- Fixed half of a sprung grip that carries a display on a ball joint.
- Datum: the middle of the display's back, x across, y up, z out of the back.
- Display: 260 × 170 × 10 mm. It stands on 2 mm rubber pads. A circuit board covers its back from x −128 to −68.
- Ball cup: 24 mm foot at y 8, held by an M5 screw from the display's side, with a 3 mm dowel 6.5 mm above it.
- A moving jaw starts at y 43. It pulls on two 4 mm rods at x ±11, 120 mm long, with 8 mm heads at y −69 when shut. Springs 7 mm across sit on the rods. The jaw must stop after 50 mm.
- A camera's foot, 19 mm wide, screws to the side at negative x, at y 28, with two 2.9 mm screws, 10 mm apart.
- Springs: 12 N shut, 42 N open.
- One a year.

Long stepped holes, hooks and pockets in one body point to printing in nylon powder, which needs no tool for a single piece.

The body is 12 mm thick and 64 mm wide, clear of the board. A 36 mm leg runs down to two hooks under the display's lower edge. They leave 10.8 mm for its thickness, and ramps of 2.5 mm draw in a display that stands proud.

Each rod has three bores in line. The top 15 mm guides it at 4.5 mm. Below, a 7.4 mm room takes the spring, which pushes against the guide's end. From y −19 down the bore is 8.6 mm, so the 8 mm head slides until it meets that step, exactly 50 mm up.

Pockets in the display's side leave 2.5 mm walls, but 2.2 mm between the outer pockets and the 8.6 mm bores, and save powder. The dowel's hole keeps the cup from turning, and the camera's foot is let 2 mm into the side. Two ribs near the top give the fingers a hold.

The part in CadQuery (millimetres):

```python
"""Holder."""

import cadquery as cq

PRINT_PLAY = 0.5
BALL_AT = cq.Vector(0, 8, 29)
DOWEL_D, DOWEL_L, DOWEL_X = 3, 10, 6.5  # the dowel keeps the ball cup from turning
DISPLAY_H = 170
BACK_T, FRAME_T, BEZEL_T = 2, 6, 2
HOLDER_W, HOLDER_T, HOLDER_TOP, HOLDER_WAIST, HOLDER_LEG_W = 64, 12, 40, -48, 36
HOLDER_WALL, POCKET_X, POCKET_W, POCKET_R, CUP_SEAT = 2.5, 23.5, 12, 3, 22  # holder and jaw are hollowed from the display's side
PRONG_W, PRONG_X, PRONG_T, PRONG_LIP, PRONG_LIP_T, PRONG_PLAY = 26, 24, 5, 7, 4, 0.8
RAMP_L, RAMP_H = 4, 2.5  # the lips draw in a display that stands proud
JAW_PAD_T, JAW_PAD_SQUEEZE, JAW_GAP, JAW_TRAVEL = 2, 0.04, 3, 50
GUIDE_X, GUIDE_L, GUIDE_GRIP, GUIDE_WALL, GUIDE_BORE = 11, 120, 8, 15, 8.6  # two guide rods run down the lower leg
GUIDE_D = 4
JAW_SPRING_D = 7
FOOT_Y = 28
FOOT_L = 19
FOOT_SUNK = 2
FOOT_LEDGE = 1.5
FOOT_SCREWS = 10
SIDES = (-1, 1)

DISPLAY_T = BACK_T + FRAME_T + BEZEL_T
JAW_FACE = DISPLAY_H / 2 + JAW_PAD_T - JAW_PAD_SQUEEZE
JAW_FROM = HOLDER_TOP + JAW_GAP
GUIDE_HEAD = JAW_FROM + GUIDE_GRIP - GUIDE_L
JAW_SPRING_L = HOLDER_TOP - GUIDE_WALL - GUIDE_HEAD


def rounded_outline(corners, radii):
    """A closed outline with a radius of its own at each corner; 0 leaves it sharp."""
    outline = cq.Sketch().polygon(corners + corners[:1])
    for (x, y), radius in zip(corners, radii):
        if radius:
            outline = outline.reset().vertices(cq.selectors.NearestToPointSelector((x, y, 0))).fillet(radius)
    return outline.reset()


def prongs(side):
    """Two hooks that reach round the display's top (1) or bottom (-1) edge."""
    front, outside = -DISPLAY_T - PRONG_PLAY, JAW_FACE + PRONG_T
    tip = DISPLAY_H / 2 - PRONG_LIP
    hook = [(JAW_FACE - 14, HOLDER_T), (outside, HOLDER_T), (outside, front - PRONG_LIP_T), (tip, front - PRONG_LIP_T), (tip, front - RAMP_H), (tip + RAMP_L, front), (JAW_FACE, front), (JAW_FACE, 0), (JAW_FACE - 14, 0)]
    outline = rounded_outline([(side * y, z) for y, z in hook], [0, 7, 4, 1, 0, 0, 0, 0, 0])
    pair = cq.Workplane("YZ")
    for s in SIDES:
        pair = pair.add(
            cq.Workplane("YZ", origin=(s * PRONG_X, 0, 0))
            .placeSketch(outline)
            .extrude(PRONG_W / 2, both=True)
        )
    return pair


def pocket(x, width, start, end):
    """A room in the face that lies on the display, from its middle and width across, and its two ends along y."""
    return (
        cq.Workplane("XY")
        .center(x, (start + end) / 2)
        .rect(width, end - start)
        .extrude(HOLDER_T - HOLDER_WALL)
        .edges("|Z")
        .fillet(POCKET_R)
    )


def guide_bores(diameter, top, length):
    """A bore for each guide rod, from its top end down the leg."""
    return (
        cq.Workplane("XZ", origin=(0, top, HOLDER_T / 2))
        .pushPoints([(s * GUIDE_X, 0) for s in SIDES])
        .circle(diameter / 2)
        .extrude(length)
    )


FOOT_SEAT_X = FOOT_SUNK - HOLDER_W / 2

spread = PRONG_X + PRONG_W / 2
half = [(HOLDER_W / 2, HOLDER_TOP), (HOLDER_W / 2, HOLDER_WAIST), (HOLDER_LEG_W / 2, HOLDER_WAIST), (HOLDER_LEG_W / 2, 22 - JAW_FACE), (spread, 14 - JAW_FACE), (spread, 6 - JAW_FACE)]
outline = rounded_outline(half + [(-x, y) for x, y in reversed(half)], [2, 2, 0, 6, 0, 0, 0, 0, 6, 0, 2, 2])
holder = cq.Workplane("XY").placeSketch(outline).extrude(HOLDER_T)
for prong in prongs(-1).vals():
    holder = holder.union(cq.Workplane(obj=prong))

for s in SIDES:
    holder = holder.cut(pocket(s * POCKET_X, POCKET_W, HOLDER_WAIST + HOLDER_WALL, FOOT_Y - FOOT_L / 2 - HOLDER_WALL))
holder = holder.cut(pocket(0, 2 * GUIDE_X - GUIDE_BORE - 2 * HOLDER_WALL, 6 + HOLDER_WALL - JAW_FACE, BALL_AT.y - CUP_SEAT / 2))

# guide hole, spring room, and the step that stops the guide rod's head
holder = (
    holder
    .cut(guide_bores(GUIDE_D + PRINT_PLAY, HOLDER_TOP, GUIDE_WALL))
    .cut(guide_bores(JAW_SPRING_D + 0.4, HOLDER_TOP - GUIDE_WALL, JAW_SPRING_L))
    .cut(guide_bores(GUIDE_BORE, GUIDE_HEAD + JAW_TRAVEL, DISPLAY_H))
)

# the ball cup's screw and dowel
holder = (
    holder
    .cut(cq.Workplane("XY", origin=(0, BALL_AT.y, 0)).circle(5.5 / 2).extrude(HOLDER_T))
    .cut(cq.Workplane("XY", origin=(0, BALL_AT.y, 0)).circle(10.5 / 2).extrude(4))
    .cut(
        cq.Workplane("XY", origin=(0, BALL_AT.y + DOWEL_X, HOLDER_T))
        .circle((DOWEL_D + 0.3) / 2)
        .extrude(-(DOWEL_L / 2 + PRINT_PLAY))
    )
)

# the seat of the camera's foot
foot_seat = (
    cq.Workplane("YZ", origin=(FOOT_SEAT_X, 0, 0))
    .center(FOOT_Y, FOOT_LEDGE - PRINT_PLAY / 2 + HOLDER_T / 2)
    .rect(FOOT_L + PRINT_PLAY, HOLDER_T)
    .extrude(-FOOT_SUNK)
)
foot_holes = (
    cq.Workplane("YZ", origin=(FOOT_SEAT_X, 0, 0))
    .pushPoints([(FOOT_Y + s * FOOT_SCREWS / 2, (HOLDER_T + FOOT_LEDGE) / 2) for s in SIDES])
    .circle(2.3 / 2)
    .extrude(9)
)
holder = holder.cut(foot_seat).cut(foot_holes)

# finger ribs
ribs = (
    cq.Workplane("XY", origin=(0, 0, HOLDER_T))
    .pushPoints([(0, y) for y in (28, 33)])
    .rect(HOLDER_W - 16, 2.5)
    .extrude(2)
)
holder = holder.union(ribs)

result = holder
```
